This part closes the rear of an 88 mm joint and carries the joint's full 157 N m peak. Datum is its rear face, z forward.

Behind: a bracket with an 84 mm recess, 1 mm deep, eight M5 screws reaching 7 mm in on a 73 mm circle (30, 60, 120, 150° and opposite), and a 4 mm dowel at 345°. Angles run from x toward y. In front, at z = 16: a motor housing, 88 mm outside, 76 mm bore, with twelve M3 threads for class 12.9 screws (at -7.5, 7.5 and 45°, repeated every 90°) and two 2.5 mm dowels (67.5 and 247.5°) on an 80.5 mm circle.

Inside: a 63 mm circuit board, front face at z = 2.5, with three M2 screws on a 57 mm circle (60, 180 and 300°). Two 14 mm rows of hot transistors, 13.3 and 21.7 mm from the axis toward 340°, with the motor's terminals between them, need a cooling face 1.75 mm ahead of the board. A 34 mm ring rotates from z = 7.0, a 16 mm nut from z = 4.8. We build 400 a year.

Heat and load both point to aluminium. It is 6061-T6, turned with an inner flange that is then milled away to leave three lugs for the board and one ledge for the transistors. Lugs and ledge are milled together, so a single 1.75 mm step sets how hard the gap pads are squeezed.

The ledge is 2.2 mm thick and ends at z = 6.45, 0.55 mm short of the rotating ring. Its inner edge, at 8.4 mm radius, clears the nut by 0.4 mm. A slot between the rows makes room for the motor's terminals.

The bracket's M5 threads are 9 mm deep and their drill goes to about 11.9 mm, so the ring round the 65 mm opening is 12.5 mm thick. That opening passes the 63 mm board.

The twelve M3 heads are sunk 6 mm and leave a 0.8 mm wall outside. At about 3.5 kN each they hold 12 x 3,500 x 0.15 x 0.040 = 250 N m by friction. A thin nose centres the cover in the 76 mm bore.

CAD program (FreeCAD, mm):

```python
"""Large rear cover."""

import math
import FreeCAD as App
import Part
from FreeCAD import Vector

RECESS = 1
MOUNT_ANGLES = (30, 60, 120, 150, 210, 240, 300, 330)  # of the eight screws that hold the bracket
DOWEL_ANGLE = 15  # in the flipped frame of the rear face, which is 345 in the part's own x and y
FIT = 0.04  # clearance on the diameter of a pilot, taken off the shaft
PRESS = 0.02  # a pin's hole is reamed so much under its size where the pin is pressed, and over it where it slides
BOSS_SEAT = 2.5  # the flexspline enters the output bearing's inner ring so far
WEB_GAP = 0.5  # from the output flange's web back to that inner ring, and as much again to the outer ring
LEAD = 0.3  # lead-in chamfer
COVER_L, COVER_DOWEL, COVER_DOWEL_ANGLES = 16, (2.5, 6), (67.5, 247.5)  # two dowels clock the cover on the housing; the screws' friction takes the torque
HEAD_ROOM = 0.4  # round the screws' heads in the covers and the wrist adapter, twice the play of their shanks; it leaves a wall of 0.8
COVER_NOSE = (0.6, 1.2)  # wall and length of the cover's pilot
TWELVE = [90 * k + a for k in range(4) for a in (-7.5, 7.5, 45)]
CORNER = 1.6  # left by a 3 mm end mill
SHIELD_T = 3
SHAFT_Z, MAGNET_T, MAGNET_GAP, READER_T, DRIVE_T = -4.5, 1.2, 1.3, 1, 1.6
READER_Z = SHAFT_Z - MAGNET_T - MAGNET_GAP - READER_T
GAP_PAD, LEDGE_GAP, LEDGE_T = (3.4, 14, 1), 1.75, 2.2  # the bridge's transistors press two pads on a ledge of the cover
LUG_W = 4.6  # the board is screwed to three lugs that are milled with that ledge, so that one size sets the pads' squeeze
POST_ANGLES = (60, 180, 300)
PLUG_ANGLES = {"motor": -20}

# The large size of servo module
d = 88
length = 112.5
bore = 13
cup_l = 34  # of the standard cup set, from the circular spline's rear to the flexspline's front
wall = 4  # between the winding and the gear
mount = (5, 36.5)  # thread and radius at both ends
dowel = (4, 8)  # diameter, length
web = 8  # of the output flange
roller = (40, 62, 12, 460)  # crossed roller bearing with bolted rings: recess, pitch circle, width, static tilting N m
motor = (75, 35, 5.5, 50, 28)  # outside, length, end winding, stator bore, rotor bore
cover_screws = (3, 40.25, 6, TWELVE, 12.5)  # thread, radius, depth in the motor housing, angles, thickness of the mounting ring
bridge = (17.5, 4.2, 28, 16)  # radius of the motor's terminals, from there to each row of transistors, width of the ledge and of its slot
standoff = 7  # between the boards
post_r = 28.5

outer_r = d / 2
pilot_r = outer_r - 2  # spigot at both ends
room_r = motor[0] / 2 + 0.5  # rear bore of the motor housing
opening_r = mount[1] - mount[0] / 2 - 1.5
web_z = length - web
face_z = web_z - WEB_GAP  # the front of the output bearing
roller_z = face_z - roller[2]
shim_z = roller_z + BOSS_SEAT
spline_z = shim_z - cup_l
wall_z = spline_z - wall
stator_z = wall_z - 0.5 - motor[1]
shield_z = stator_z - 0.5 - SHIELD_T
drive_z = shield_z + READER_Z - standoff - DRIVE_T
lug_z = drive_z + DRIVE_T
ledge_z = lug_z + LEDGE_GAP
tube_r = bore / 2 + 1

PITCH = {2: 0.4, 2.5: 0.45, 3: 0.5, 4: 0.7, 5: 0.8, 6: 1, 8: 1.25}
CLOSE = {2.5: 2.7, 3: 3.2, 6: 6.4}  # ISO 273, fine: under a counterbore that a wall keeps narrow
HEAD = {2: 3.8, 2.5: 4.5, 3: 5.5, 4: 7, 5: 8.5, 6: 10}  # ISO 4762
Z = Vector(0, 0, 1)
FLIP = App.Placement(Vector(0, 0, 0), App.Rotation(Vector(1, 0, 0), 180))


def polar(r, angle, z=0):
    return Vector(r * math.cos(math.radians(angle)), r * math.sin(math.radians(angle)), z)


def circle_of(r, angles, z=0):
    """Places on a circle."""
    return [App.Placement(polar(r, a, z), App.Rotation()) for a in angles]


def flipped(places):
    return [p * FLIP for p in places]


def revolved(corners):
    """Solid of revolution about z from corners (r, z) or (r, z, chamfer)."""
    points = []
    for k, corner in enumerate(corners):
        here = Vector(corner[0], 0, corner[1])
        if len(corner) > 2:
            for c in (corners[k - 1], corners[(k + 1) % len(corners)]):
                way = Vector(c[0], 0, c[1]) - here
                way.normalize()
                points.append(here + way * corner[2])
        else:
            points.append(here)
    face = Part.Face(Part.makePolygon(points + points[:1]))
    return face.revolve(Vector(0, 0, 0), Z, 360)


def slot_solid(start, end, width, depth):
    """Slot between the centres of its round ends."""
    tip = end - start
    tip.normalize()
    tip = tip * (width / 2)
    side = Z.cross(tip)
    edges = [
        Part.LineSegment(start - side, end - side),
        Part.Arc(end - side, end + tip, end + side),
        Part.LineSegment(end + side, start + side),
        Part.Arc(start + side, start - tip, start - side),
    ]
    return Part.Face(Part.Wire([e.toShape() for e in edges])).extrude(Vector(0, 0, depth))


def tapped_depth(m, engaged):
    """Full thread for a screw that goes in so far."""
    return math.ceil(2 * (engaged + 2 * PITCH[m])) / 2


def core_depth(kind, size, depth):
    """How deep the drill goes ahead of a tap or a reamer."""
    return depth + (2 * PITCH[size] if kind == "tap" else 0.6)


def core_size(kind, size):
    return round(size - PITCH[size], 2) if kind == "tap" else round(size - 0.2, 1)


def drill(part, kind, places, size, depth, through=False):
    """Cuts drilled, flat-bottomed, tapped or reamed holes; a place's z points out of the metal."""
    r = size / 2
    section = [(0, 0), (r, 0), (r, -depth)]
    if not through and kind in ("tap", "ream"):
        r = core_size(kind, size) / 2
        section += [(r, -depth), (r, -core_depth(kind, size, depth))]
    section.append((0, section[-1][1] - (0 if through or kind == "flat" else 0.6 * r)))
    section = [p for k, p in enumerate(section) if p != section[k - 1]]
    cutter = revolved(section)
    return part.cut([cutter.transformed(p.toMatrix()) for p in places])


def spigot():
    """From the end face out over the centring spigot."""
    r = pilot_r - FIT / 2
    return [(r, 0, LEAD), (r, RECESS + 0.1), (outer_r, RECESS + 0.1, 0.2)]


def rear_cover_section():
    nose, room, end, step = room_r - FIT / 2, room_r - COVER_NOSE[0], COVER_L + COVER_NOSE[1], cover_screws[4]
    tip, front = tube_r + 0.9, ledge_z + LEDGE_T
    flange = [(opening_r, front), (tip, front), (tip, lug_z), (opening_r, lug_z)]
    return [(opening_r, 0, 0.5), *spigot(), (outer_r, COVER_L, 0.2), (nose, COVER_L), (nose, end, LEAD), (room, end), (room, step), (opening_r, step, LEAD), *flange]


def ledge_corners(z):
    """With x toward the motor's terminals; on one side the ledge runs into a lug."""
    lug = polar(post_r, POST_ANGLES[-1] - PLUG_ANGLES["motor"])
    corners = [(tube_r / 2, -GAP_PAD[1] / 2 - 2), (lug.x, lug.y), (outer_r, -outer_r), (outer_r, bridge[2] / 2), (tube_r / 2, bridge[2] / 2)]
    return [Vector(x, y, z) for x, y in corners]


def cover_window(z, depth, ledge):
    # What is milled out of the inner flange: all but the board's lugs and, further in, the ledge
    window = Part.makeCylinder(opening_r, depth, Vector(0, 0, z))
    window.rotate(Vector(0, 0, 0), Z, POST_ANGLES[1])  # the cylinder's seam falls in a lug
    for angle in POST_ANGLES:
        window = window.cut(slot_solid(polar(post_r, angle, z), polar(post_r + 2 * LUG_W, angle, z), LUG_W, depth))
    if ledge:
        corners = ledge_corners(z)
        block = Part.Face(Part.makePolygon(corners + corners[:1])).extrude(Vector(0, 0, depth))
        block.rotate(Vector(0, 0, 0), Z, PLUG_ANGLES["motor"])
        window = window.cut(block)
    window = window.removeSplitter()
    # Upright edges at the opening's wall, and where the ledge meets the round end of its lug
    upright = [e for e in window.Edges if e.BoundBox.ZLength > depth / 2]
    inside = []
    for e in upright:
        r = math.hypot(e.CenterOfMass.x, e.CenterOfMass.y)
        if r > opening_r - 0.01 or post_r - LUG_W / 2 < r < post_r:
            inside.append(e)
    return window.makeFillet(CORNER, inside)


terminals, reach, width, slot = bridge
cover = revolved(rear_cover_section())
cover = cover.cut(cover_window(lug_z, LEDGE_GAP, False))
cover = cover.cut(cover_window(ledge_z, LEDGE_T, True))

# for the motor's terminals
slot_w = 2 * reach - GAP_PAD[0] - 0.2
half = (slot - slot_w) / 2
opening = slot_solid(Vector(terminals, -half, ledge_z), Vector(terminals, half, ledge_z), slot_w, LEDGE_T)
opening.rotate(Vector(0, 0, 0), Z, PLUG_ANGLES["motor"])
cover = cover.cut(opening).removeSplitter()

# Threads and dowel hole in the face that a bracket is screwed to
m, r = mount
cover = drill(cover, "tap", [FLIP * p for p in circle_of(r, MOUNT_ANGLES)], m, tapped_depth(m, m + 2))
cover = drill(cover, "ream", [FLIP * p for p in circle_of(r, [DOWEL_ANGLE])], dowel[0] - PRESS, dowel[1] / 2)

# Counterbores and clearance holes for cap screws
m, r, engaged, angles, _ = cover_screws
cover = drill(cover, "flat", flipped(circle_of(r, angles)), HEAD[m] + HEAD_ROOM, engaged)
cover = drill(cover, "drill", flipped(circle_of(r, angles, engaged)), CLOSE[m], COVER_L - engaged, True)

cover = drill(cover, "ream", circle_of(r, COVER_DOWEL_ANGLES, COVER_L), COVER_DOWEL[0] + PRESS, COVER_DOWEL[1] / 2 + 0.3)
cover = drill(cover, "tap", flipped(circle_of(post_r, POST_ANGLES, lug_z)), 2, LEDGE_GAP + LEDGE_T, True)

result = cover.removeSplitter()
Part.show(result)
```
